This hub joins an indexer to an overload clutch; 200 a year, greased, indoors. Heights are from the indexer's face, which has a 172 mm spigot, 10 mm high, and six M10 screws on 210 mm, fitted from above. Nine 22 mm balls on 292 mm, at 0, 45, 100, 120, 170, 210, 255, 280 and 345 degrees, are pressed down with 4.3 kN, seat with centres at 24.5 mm, let go near 1,070 N m (1,300 at worst) then roll at 30 mm under 6.75 kN; 10 mm balls on 244 mm at 27 mm carry 12 kN down and sideways, under a washer (bore 178, outside 241, from 27 to 39.5 mm) held by six M8 screws midway between the M10s; a 178 mm bore slides 5.5 mm up from 40 to 64 mm; an M145 x 2 nut reaches down to 48 mm and stops at 64 mm; and a flange turns above 19.5 mm, or 17 mm beyond 324 mm diameter.

The balls need a hard track and the threads a tough core, so I turn the hub from a 20MnCr5 ring, case it, keep the case off the threads, and grind it. The track stands at 19 mm, 11 mm below the rolling balls' centres.

Each pocket is a cone whose wall slopes at 52 degrees to the track, 76 degrees across. With friction of 0.08 the downward force must be 0.58 of the force along the circle: 4,300/0.58 × 0.146 = 1,080 N m. An elliptical rim, 4 by 2 mm, starts where the seated ball touches, so the hold fades as the ball climbs. A 14 mm well below holds grease.

The neck fits the washer with 0.04 mm of play. Above it a 173 mm waist holds grease, and the sliding bore touches only a 5 mm land with 0.4 mm of play. The thread ends in a 155 mm bore, where the tool runs out freely. The M10 heads sit in 17.5 mm counterbores. At the spigot's own 172 mm the recess would have no play, so I grind it to H7, 172.00 to 172.04 mm, and draw it at the middle, 172.02 mm.

The part in CadQuery (millimetres):

```python
"""Hub."""

import math
import cadquery as cq

EDGE, BREAK, ROOT = 1, 0.5, 0.8  # chamfers, and the radius of inside corners
GAP = 0.5  # between rings that turn on each other
OSCULATION = 0.52  # race radius over ball diameter
HUB_D, HUB_H = 328, 64
RECESS_D = 172.02  # 172 H7, ground to the middle
RECESS_H = 12
BORE_D, BORE_TOP = 155, 45
THREAD_D = 145
NECK_D, WASHER_PLAY, RING_PLAY = 178, 0.04, 0.4
WAIST_D, LAND_H = 173, 5  # the sliding bore touches a short land, over a waist that holds grease
LEAD_H, LEAD_W = 4, 1  # lead-in at the top of the neck
LAND_Z = HUB_H - LEAD_H - LAND_H
TRACK_D, TRACK_Z = 322, 19
BOLT_CIRCLE, BOLTS, BOLT_HOLE = 210, 6, 11
BOLT_CBORE, BOLT_CBORE_H = 17.5, 11
FLANGE_T = 20
TABLE_Z = 37
FLANGE_Z = TABLE_Z - FLANGE_T
MAIN_CIRCLE = 244
MAIN_BALL = 10
MAIN_Z = TABLE_Z - FLANGE_T / 2
WASHER_D = MAIN_CIRCLE - 3
WASHER_TOP = 39.5
SCREW_D = 8
SCREW_ANGLE = 30
SCREW_CORE, SCREW_TAP_H, SCREW_DRILL_H = 6.8, 15, 18
DETENT_CIRCLE, DETENT_BALL = 292, 22
DETENT_ANGLES = (0, 45, 100, 120, 170, 210, 255, 280, 345)
STROKE = 5.5
FLANK = 52  # slope of the cone in which a ball sits
RIM_W, RIM_H = 4, 2  # elliptical rim: tight by the seat, where the pocket still hugs the ball, and R8 at the crest
WELL_D, WELL_H = 14, 7  # grease well under each pocket
DETENT_Z = TRACK_Z - STROKE + DETENT_BALL / 2
DETENT_PLACES = [
    (DETENT_CIRCLE / 2 * math.cos(math.radians(a)), DETENT_CIRCLE / 2 * math.sin(math.radians(a)))
    for a in DETENT_ANGLES
]


def corners(*spots):
    """The corners of a half section at (diameter, height)."""
    selector = cq.NearestToPointSelector((spots[0][0] / 2, spots[0][1], 0))
    for d, z in spots[1:]:
        selector = selector + cq.NearestToPointSelector((d / 2, z, 0))
    return selector


def hub_section():
    """The half section: x is the radius, y the height."""
    foot, land = NECK_D - WASHER_PLAY, NECK_D - RING_PLAY
    flange_top = FLANGE_Z - GAP
    outline = [
        (RECESS_D / 2 + EDGE, 0),
        (HUB_D / 2 - EDGE, 0),
        (HUB_D / 2, EDGE),
        (HUB_D / 2, flange_top - BREAK),
        (HUB_D / 2 - BREAK, flange_top),
        (TRACK_D / 2, flange_top),
        (TRACK_D / 2, TRACK_Z - BREAK),
        (TRACK_D / 2 - BREAK, TRACK_Z),
        (WASHER_D / 2, TRACK_Z),
        (WASHER_D / 2, MAIN_Z),
        (foot / 2, MAIN_Z),
        (foot / 2, WASHER_TOP - EDGE),
        (foot / 2 - EDGE, WASHER_TOP),
        (WAIST_D / 2, WASHER_TOP),
        (WAIST_D / 2, LAND_Z - EDGE),
        (land / 2 - EDGE, LAND_Z - EDGE),
        (land / 2, LAND_Z),
        (land / 2, HUB_H - LEAD_H),
        (land / 2 - LEAD_W, HUB_H),
        (THREAD_D / 2 + BREAK, HUB_H),
        (THREAD_D / 2, HUB_H - BREAK),
        (THREAD_D / 2, BORE_TOP + BREAK),
        (THREAD_D / 2 + BREAK, BORE_TOP),
        (BORE_D / 2, BORE_TOP),
        (BORE_D / 2, RECESS_H + EDGE),
        (BORE_D / 2 + EDGE, RECESS_H),
        (RECESS_D / 2, RECESS_H),
        (RECESS_D / 2, EDGE),
    ]
    # the ball bears on the hub at 45 degrees, down and inwards
    race_shift = (OSCULATION - 0.5) * MAIN_BALL * math.sqrt(0.5)
    return (
        cq.Sketch()
        .polygon(outline + outline[:1])
        .vertices(corners((TRACK_D, flange_top), (WASHER_D, TRACK_Z), (foot, MAIN_Z), (RECESS_D, RECESS_H),
                          (BORE_D, BORE_TOP), (WAIST_D, WASHER_TOP), (WAIST_D, LAND_Z - EDGE)))
        .fillet(ROOT)
        .reset()
        .push([(MAIN_CIRCLE / 2 + race_shift, MAIN_Z + race_shift)])
        .circle(OSCULATION * MAIN_BALL, mode="s")
        .reset()
    )


def rim(slope):
    """Radius and height of a pocket's rim where it falls by slope. At FLANK it touches the seated ball."""
    def from_centre(angle):
        s, c = RIM_W * math.sin(math.radians(angle)), RIM_H * math.cos(math.radians(angle))
        return -RIM_W * s / math.hypot(s, c), RIM_H * c / math.hypot(s, c)
    seat_r = DETENT_BALL / 2 * math.sin(math.radians(FLANK))
    x, z = from_centre(slope)
    return seat_r - from_centre(FLANK)[0] + x, TRACK_Z - RIM_H + z


CONE_SLOPE = math.tan(math.radians(FLANK))
CONE_FOOT = (WELL_D / 2, rim(FLANK)[1] - CONE_SLOPE * (rim(FLANK)[0] - WELL_D / 2))


def pocket_cutter():
    mouth, floor = rim(0), TRACK_Z - WELL_H
    arc_size = math.degrees(math.atan(CONE_SLOPE * RIM_W / RIM_H))
    return (
        cq.Workplane("XZ")
        .moveTo(*mouth)
        .ellipseArc(RIM_W, RIM_H, 90, 90 + arc_size)
        .lineTo(*CONE_FOOT)
        .lineTo(WELL_D / 2, floor + BREAK)
        .tangentArcPoint((WELL_D / 2 - BREAK, floor), relative=False)
        .lineTo(0, floor)
        .lineTo(0, DETENT_Z)
        .lineTo(mouth[0], DETENT_Z)
        .close()
        .revolve(360, (0, 0, 0), (0, 1, 0))
    )


pocket = pocket_cutter().val()
pockets = cq.Workplane("XY").pushPoints(DETENT_PLACES).eachpoint(lambda loc: pocket.moved(loc))
bolt_plane = cq.Workplane("XY", origin=(0, 0, MAIN_Z))

hub = (
    cq.Workplane("XZ")
    .placeSketch(hub_section())
    .revolve(360, (0, 0, 0), (0, 1, 0))
    .cut(pockets)
)
hub = (
    hub.copyWorkplane(bolt_plane)
    .polarArray(BOLT_CIRCLE / 2, 0, 360, BOLTS)
    .cboreHole(BOLT_HOLE, BOLT_CBORE, BOLT_CBORE_H)
)
hub = (
    hub.copyWorkplane(bolt_plane)
    .polarArray(BOLT_CIRCLE / 2, SCREW_ANGLE, 360, BOLTS)
    .cboreHole(SCREW_CORE, SCREW_D, SCREW_TAP_H, SCREW_DRILL_H)
)
hub = (
    hub.edges("%CIRCLE")
    .filter(lambda e: abs(e.radius() - BOLT_CBORE / 2) < 1e-4
            and abs(e.Center().z - (MAIN_Z - BOLT_CBORE_H)) < 1e-4)
    .fillet(BREAK)
)

result = hub
```
